Two shock absorbers end the throw of a transfer switch, one for each direction. This part holds them in the switch's steel frame.

Datum: shaft axis, u up, v toward the door, w right along the shaft; mm.
- Absorbers: M12 bodies, upright, at v 24 and −24, w −67. Their 18 mm sleeves stand on a face at u −46; a nut clamps from below.
- Load: up to 700 N downward, on one absorber at a time.
- Frame: 3 mm thick. Its base has its face at v −50 and a slot centred at w −59; its upright has its face at w −3 and a slot centred at v 34. Both slots are 18 long, 6.2 high and centred at u −49.
- A 90 mm flywheel turns on the axis from w −56.5 to −35.5.
- Switches and their wires fill v −30 to 20, w −31 to −3, at this height.
- Dry, indoors; 3,000 a year.

The plate has to reach both frame walls yet miss the switches in the corner between them. That makes it an L: a leg 38 mm wide runs out from the base, and an arm 20 mm wide turns to the upright at v 24 to 44, past the switches.

It is laser-cut from 6 mm S355 and stays flat. Suppose the base weld held it alone. With 700 N on the outer absorber, 74 mm out, the bending stress is 700 × 74 / (38 × 6²/6) = 227 MPa. S355 bears that; S235 would be close to its yield. The arm's weld takes part of the load and lowers the stress.

The holes are 12.2 mm, clear of the M12 thread. Two tabs, 12 mm wide and 2.5 mm long, place the plate in the frame's slots for welding. The inner and outer corners have 6 mm radii. The top face passes 1 mm under the flywheel.

The part in build123d (millimetres):

```python
"""Stop plate. Carries both dampers, from the frame's base across to its side plate; x points to the door (v), y along the shaft (w) and z up (u). x = y = 0 is v = w = 0, but z = 0 is the top face, at u -46."""

from build123d import *

FRAME_T = 3
BASE_V = -50
PLAY = 0.1
WEIGHT_T = 21
SOLENOID_W = -46
WEIGHT_LEFT = SOLENOID_W - WEIGHT_T / 2
DAMPER_D = 12
STRIKER_R = 24
STOP_W = WEIGHT_LEFT - 10.5
STOP_PLATE_T = 6
STOP_PLATE_CORNER = 6
STOP_LEG, STOP_ARM, STOP_TAB = (-78, -40), (24, 44), (12, 2.5)  # w of the leg's edges; v of the arm's; wide and long
CUT = Mode.SUBTRACT


def outline(points, radius=0):
    """A polygon that faces +z, with rounded corners."""
    turn = sum(a[0] * b[1] - a[1] * b[0] for a, b in zip(points, [*points[1:], points[0]]))
    with BuildSketch() as sketch:
        Polygon(*(points if turn > 0 else points[::-1]), align=None)
        if radius:
            fillet(sketch.vertices(), radius)
    return sketch.sketch


def corners(sketch, points):
    return [sketch.vertices().sort_by_distance((*point, 0))[0] for point in points]


(left, right), (rear, front), (tab, long) = STOP_LEG, STOP_ARM, STOP_TAB
with BuildPart() as plate:
    with BuildSketch() as plan:
        add(outline([(BASE_V, left), (front, left), (front, -FRAME_T), (rear, -FRAME_T), (rear, right), (BASE_V, right)]))
        fillet(corners(plan, [(front, left), (rear, right)]), STOP_PLATE_CORNER)
        with Locations((BASE_V, (left + right) / 2)):
            Rectangle(2 * long, tab)
        with Locations(((rear + front) / 2, -FRAME_T)):
            Rectangle(tab, 2 * long)
        with Locations((0, STOP_W)), GridLocations(2 * STRIKER_R, 0, 2, 1):
            Circle(DAMPER_D / 2 + PLAY, mode=CUT)
    extrude(amount=-STOP_PLATE_T)

result = plate.part
```
